The bowl is the white lower shell of a 325 g ball-shaped home robot on two tracks. Datum: the floor under the ball's centre; the face looks to -y. Sizes in mm.
- Visor above: flush on a sphere of radius 47.5, centre 41.2 up. Its lip, radius 45.45 about an axis leaning 15° forward, drops inside. The seam lies at latitude -14.3° at the face, 5° at the sides, 21° at the back.
- Tracks pass through from above: |x| 11.4 to 22.1, y -25.7 to 27.2. Hubs reach |x| 23.8 at y -16.5 and 18; gear noses |x| 6.4 at y 18.
- Chassis posts, 4.6 across, end 9.6 up at (±27.3, ±10.5), with pilots for 2 mm screws.
- Floor sensors look down at (0, -37.1) and (±35.5, -5.8), eyes 4 apart. Their boards lie 18.4 up, with 1.8 of foam below; each looks through a clear pane, 9.6 x 3 x 1, glued into the bowl.
- Access: card, 11 x 15, at y -11.9, behind a silicone plug with a 17.6 x 18.6 shoulder and a pull tab in front; button Ø5 at y 7, contacts Ø3 at (±4.5, 1.5).
- Underside at least 4 up.
- Falls of 0.5 m; 100,000 a year.

The shell has to take falls, look clean and let a lot through its floor. I mould it in white ABS with a 1.8 mm wall and a 1.9 mm floor.

The seam decides the mould. Drawn straight up, the core would be 45.7 mm in radius, but at the back seam the outside has shrunk to 44.3 mm, so no wall would be left. I draw it along the lip's axis, 15° forward. The seam then stays within 9° of the parting, and the rim keeps about 1.2 mm. Slots and holes run the same way or taper by 17°, so they need no slides.

The slots leave 0.6 mm beside the belts and 0.4 mm at the hubs. Four pads with sockets 4.8 mm wide and 0.6 mm deep locate the chassis posts, with 1.6 mm of plastic under each screw head. Each floor sensor gets a recess with two 2.4 mm holes, so emitter and receiver look out separately.

CAD program (CadQuery, mm):

```python
"""Bowl."""

import math
import cadquery as cq

SIDES = (1, -1)
DRAFT = 0.6
CLEAR_D = 2.3
BOSS_D = 4.6
PLAY = 0.3  # between moulded pieces that only meet
BALL_R, BALL_Z, WALL, FLOOR = 47.5, 41.2, 1.8, 1.9
INNER_R = BALL_R - WALL
CENTRE = cq.Vector(0, 0, BALL_Z)
SEAM_STEP = 15
LOWER_SEAM = (-14.3, -12.4, -8, -2.9, 1, 3.4, 5, 7.3, 11.7, 16, 19, 20.5, 21)  # latitudes, from the face round to the back


def leaning(degrees):
    """The upward direction, leaning forward."""
    return cq.Vector(0, -math.sin(math.radians(degrees)), math.cos(math.radians(degrees)))


BOWL_TILT = 15  # bowl and visor leave their moulds leaning forward
BOWL_WAY = leaning(BOWL_TILT)
BOWL_DRAFT = BOWL_TILT + 2  # upright holes and pads in them
BELLY_X = (0, 12, 18, 24, 30, 36, 50)
BELLY = {0: (5.2, 5.2, 5.2, 5, 5, 5, 5), 14: (5.6, 6.8, 7.8, 7.6, 6.6, 6.4, 6.2), 28: (8.3, 9.6, 11.2, 12.6, 12.2, 10.6, 9),
         42: (15.4, 17, 17.6, 17.2, 16, 14.6, 13), 56: (27, 27, 26, 24, 22, 21, 20)}  # y: heights of the underside at BELLY_X
BELLY_EDGE_R = 1.5
SLOT_Z = 9
TRACK_SLOT = ((10.9, -26.2), (22.7, -26.2), (22.7, -21.3), (24.2, -19.8), (24.2, -13.3), (22.7, -11.8), (22.7, 13.3), (24.2, 14.8), (24.2, 21.3), (22.7, 22.8),
              (22.7, 29.4), (10.9, 29.4), (10.9, 24), (5.9, 24), (5.9, 12.8), (10.9, 12.8))  # it widens at the hubs; the notch takes the gear nose
BOWL_SCREWS = [(s * 27.3, y) for s in SIDES for y in (-10.5, 10.5)]
BOWL_SEAT_Z, BOWL_PAD_Z, BOWL_PAD_D, BOWL_SOCKET = 8, 9.6, 7.2, 0.6
DROPS = ((0, -37.1, 0), (35.5, -5.8, 90), (-35.5, -5.8, -90))  # x, y and turn of the chin and flank recesses
RECESS, RECESS_R, RECESS_Z, RECESS_WALL, RECESS_ROOF = (10, 3.6), 1.5, 15.2, 1.2, 1.9
EYE_D = 2.4
EYES = [(s * 2, 0) for s in SIDES]
CARD_Y, CARD_DOOR, CARD_DOOR_Z = -11.9, (14.6, 15.6), 6
DOOR_REBATE = (1.6, 1.2)
DOOR_PAD = (2.8, 0.35)
DOOR_TAB, DOOR_SCOOP = (3, 3, 0.85), 3  # the plug's pull tab, and the room for a nail ahead of it
BUTTON_Y = 7
BUTTON_D = 5
BUTTON_SEAT_Z = 7.3
CONTACTS = [(s * 4.5, 1.5) for s in SIDES]
CONTACT_D = 3
RUN_PLAY = 0.1


def tan(degrees):
    return math.tan(math.radians(degrees))


def posts(spots, d, root, end):
    """Round posts or holes that measure d at their end and widen toward their root."""
    high = abs(end - root)
    cone = cq.Solid.makeCone(d / 2 + high * tan(BOWL_DRAFT), d / 2, high, cq.Vector(0, 0, 0), cq.Vector(0, 0, end - root))
    return cq.Workplane(origin=(0, 0, root)).pushPoints(spots).eachpoint(lambda at: cone.moved(at), True, True)


def rounded(width, height, r, place):
    """A rounded rectangle, centred on its place."""
    return cq.Sketch().rect(width, height).vertices().fillet(r).moved(place)


def extrude_way(sketches, amount):
    """Sketches extruded both ways along the bowl's way out of its mould."""
    halves = [cq.Solid.extrudeLinear(face, BOWL_WAY * (s * amount))
              for sketch in sketches for face in sketch.faces().vals() for s in SIDES]
    return cq.Workplane(obj=halves[0].fuse(*halves[1:]).clean())


def on_ball(lon, lat, r=BALL_R):
    lon, lat = math.radians(lon), math.radians(lat)
    return CENTRE + cq.Vector(math.cos(lat) * math.sin(lon), -math.cos(lat) * math.cos(lon), math.sin(lat)) * r


def all_round(point):
    """A closed, symmetric curve through point(k) at every SEAM_STEP from the face to the back."""
    half = [point(k) for k in range(180 // SEAM_STEP + 1)]
    points = [cq.Vector(-p.x, p.y, p.z) for p in half[:0:-1]] + half[:-1]
    return cq.Wire.assembleEdges([cq.Edge.makeSpline(points, periodic=True, parameters=list(range(len(points) + 1)))])


def under(seam):
    """All that lies below a seam."""
    ring = lambda r, z: all_round(lambda k: on_ball(k * SEAM_STEP, 0, r) + cq.Vector(0, 0, z))
    cone = lambda r: all_round(lambda k: on_ball(k * SEAM_STEP, seam[k], r))
    return cq.Workplane(obj=cq.Solid.makeLoft([ring(5, 0), cone(30), cone(140), ring(160, -120)], True))


def belly(lift):
    """What lies under the bowl's underside, raised by lift."""
    def section(y):
        line = [(x, y, z + lift) for x, z in zip(BELLY_X, BELLY[abs(y)])]
        line = [(-x, y, z) for x, y, z in line[:0:-1]] + line
        points = [cq.Vector(*p) for p in line]
        below = cq.Wire.makePolygon([points[-1], cq.Vector(BELLY_X[-1], y, -20), cq.Vector(-BELLY_X[-1], y, -20), points[0]])
        return cq.Wire.assembleEdges([cq.Edge.makeSpline(points, parameters=[p[0] for p in line]), *below.Edges()])
    return cq.Workplane(obj=cq.Solid.makeLoft([section(y) for y in sorted({*BELLY, *(-y for y in BELLY)})]))


def bowl_room():
    """The bowl's inside: a ball up to the mould's parting, a drafted wall above it."""
    r, high = INNER_R, 14
    return (
        cq.Workplane(cq.Plane(CENTRE, BOWL_WAY.cross(cq.Vector(1, 0, 0)), cq.Vector(1, 0, 0)))
        .moveTo(r, 0)
        .threePointArc((r * math.sqrt(0.5), -r * math.sqrt(0.5)), (0, -r))
        .lineTo(0, high)
        .lineTo(r + high * tan(1.5 * DRAFT), high)
        .close()
        .revolve(360, (0, 0, 0), (0, 1, 0))
        .cut(belly(FLOOR))
    )


def recesses(grow=0, roof=0):
    """The three drop sensors' recesses; their rear walls lean, so that the mould can leave."""
    lean, depth = BOWL_TILT / 2 + DRAFT, 11
    outline = lambda out, place: rounded(RECESS[0] + 2 * out, RECESS[1] + 2 * out, RECESS_R + out, place)
    cells = cq.Workplane()
    for x, y, turn in DROPS:
        ceiling = cq.Location((x, y, RECESS_Z + roof), (0, 0, 1), turn)
        mouth = cq.Location(leaning(lean) * -depth) * ceiling
        cells = cells.union(
            cq.Workplane().placeSketch(outline(grow, ceiling), outline(grow + depth * tan(lean), mouth)).loft()
        )
    return cells


def card_door(grow=0, tab=0):
    """The card door's outline, grown, with a tab of that length at its front."""
    door = [rounded(CARD_DOOR[0] + 2 * grow, CARD_DOOR[1] + 2 * grow, 1.5 + grow, cq.Location((0, CARD_Y, CARD_DOOR_Z)))]
    if tab:
        front = cq.Location((0, CARD_Y - CARD_DOOR[1] / 2, CARD_DOOR_Z))
        door.append(rounded(DOOR_TAB[0] + 2 * grow, 2 * (tab + grow), 0.5 + grow, front))
    return door


def door_layer(grow, low, high, tab=0):
    """That outline between two heights above the underside."""
    return extrude_way(card_door(grow, tab), 6).intersect(belly(high)).cut(belly(low))


def bowl_blank():
    """The bowl with its pads and recesses, before its openings."""
    pads = (
        posts(BOWL_SCREWS, BOWL_PAD_D, 4, BOWL_PAD_Z + BOWL_SOCKET)
        .union(posts([(0, BUTTON_Y)], BUTTON_D + 2.6, 4, BUTTON_SEAT_Z))
        .union(recesses(RECESS_WALL, RECESS_ROOF))
        .union(door_layer(DOOR_PAD[0], FLOOR / 2, FLOOR + DOOR_PAD[1], DOOR_TAB[1] + DOOR_SCOOP))
    )
    return (
        cq.Workplane(cq.Plane(CENTRE, cq.Vector(0, 1, 0), cq.Vector(0, 0, 1)))
        .sphere(BALL_R)
        .cut(belly(0))
        .faces("<Z")
        .edges()
        .fillet(BELLY_EDGE_R)
        .intersect(under(LOWER_SEAM))
        .cut(bowl_room().cut(pads))
        .cut(recesses())
        .cut(posts(BOWL_SCREWS, 4.2, 3, BOWL_SEAT_Z))  # screw heads
        .cut(posts(BOWL_SCREWS, BOSS_D + 2 * RUN_PLAY, BOWL_PAD_Z + 1, BOWL_PAD_Z))  # sockets that locate the chassis
    )


def bowl_openings():
    slot = cq.Sketch().polygon([*TRACK_SLOT, TRACK_SLOT[0]]).vertices().fillet(0.8).moved(cq.Location((0, 0, SLOT_Z)))
    eyes = [
        cq.Sketch().push(EYES).circle(EYE_D / 2).moved(cq.Location((x, y, RECESS_Z), (0, 0, 1), turn))
        for x, y, turn in DROPS
    ]
    return (
        door_layer(DOOR_REBATE[0], -1, DOOR_REBATE[1], DOOR_TAB[1] + DOOR_SCOOP)
        .union(extrude_way([slot], 7).mirror("YZ", union=True))
        .union(extrude_way(card_door(), 4))
        .union(extrude_way(eyes, RECESS_ROOF + 0.5))
        .union(posts(BOWL_SCREWS, CLEAR_D, BOWL_PAD_Z, BOWL_SEAT_Z))
        .union(posts([(0, BUTTON_Y)], BUTTON_D + 0.3, 5, BUTTON_SEAT_Z))
        .union(posts(CONTACTS, CONTACT_D + 2 * PLAY, 5, BUTTON_SEAT_Z))
    )


result = bowl_blank().cut(bowl_openings())
```
